This panel closes the docking end of a robot's load deck. Count x from the centre line and z from the floor, in mm. Behind it end two upright beams at x ±342.5 to 346.5, a drip tray with walls at ±320 and ledges at z 764, and side housings whose tops rise from x ±341, z 806 to ±438, z 819. The underside is a V from z 594 to 638. Racks roll out at z 776 between the housings. In front sit two docking blocks, x ±147 to ±384 and centred at z 725, held by M6 screws from behind at ±200 and ±355; they push with 400 N in all. A 14.5 mm spring passes at x −250, z 735, and its plunger's 22 mm collar must stop there. It gets wet; 150 a year.

One flat sheet can close the tray, both housings and the underside, so I cut it whole from brushed 304, 2 mm thick, and weld it to the deck behind.

Between the tray's walls the top edge is a sill at z 757. That is 19 mm under the passing runners, yet high enough to keep water in the tray. It steps up to the ledges at 764 and then to the housings, whose outline it follows. The lower outer corners are rounded to 27 mm.

The docking force doesn't rest on the sheet alone, since a beam ends behind each block. Four 6.6 mm holes take the M6 screws.

The plunger's hole is 16 mm. The 14.5 mm spring passes with 0.75 mm a side, and the 22 mm collar can't, so the panel itself ends the plunger's stroke.

CAD program (build123d, mm):

```python
"""Front panel."""

import math
from build123d import *

LEFT, RIGHT = SIDES = (1, -1)
CLEAR = {3: 3.4, 4: 4.5, 5: 5.5, 6: 6.6, 8: 9, 12: 13.5}  # clearance holes
SKIN = 1.5
PANEL = 2
DECK_HALF = 438
DECK_TOP = 819
DECK_R = 27
WELL_HALF, WELL_TOP, LEDGE = 341, 806, 764
SILL = 757
KEEL, KEEL_R, BELLY_ANGLE = 594, 100, 5.7  # the underside is a shallow V
TRAY_HALF = 320
DOCK_Z = 725
DOCK_SCREWS_X = (200, 355)
PLUNGER_X = -250
PLUNGER_Z = 735
SPRING_HOLE = 16


def cos(degrees):
    return math.cos(math.radians(degrees))


def tan(degrees):
    return math.tan(math.radians(degrees))


def mirrored(corners):
    """The corners of one half, followed by those of the other."""
    return [*corners, *[(-u, *rest) for u, *rest in reversed(corners) if u]]


def outline(corners):
    """A closed outline. A third number rounds that corner, or chamfers it if it is negative."""
    with BuildSketch() as sketch:
        Polygon(*[tuple(c[:2]) for c in corners], align=None)
        for u, v, size in (c for c in corners if len(c) > 2):
            corner = sketch.vertices().sort_by_distance((u, v, 0))[0]
            fillet(corner, size) if size > 0 else chamfer(corner, -size)
    return sketch.sketch


def holes(d, points):
    """Round holes in the open sketch."""
    with Locations(*points):
        Circle(d / 2, mode=Mode.SUBTRACT)


def belly_z(x, above=0):
    """The height of the deck's underside, or of a plane that lies above it."""
    return KEEL + abs(x) * tan(BELLY_ANGLE) + above / cos(BELLY_ANGLE)


def end_panel(top):
    """The outline that closes both housings and the belly; top gives its corners between the housings."""
    return outline(mirrored([(0, KEEL, KEEL_R + SKIN), (DECK_HALF, belly_z(DECK_HALF), DECK_R), (DECK_HALF, DECK_TOP, 2 * SKIN), (WELL_HALF, WELL_TOP, 2 * SKIN), *top]))


with BuildPart() as panel:
    with BuildSketch(Plane.XZ):
        add(end_panel([(WELL_HALF, LEDGE), (TRAY_HALF, LEDGE, 2 * SKIN), (TRAY_HALF, SILL)]))
        holes(CLEAR[6], [(s * x, DOCK_Z) for s in SIDES for x in DOCK_SCREWS_X])
        holes(SPRING_HOLE, [(PLUNGER_X, PLUNGER_Z)])
    extrude(amount=-PANEL)

result = panel.part
```
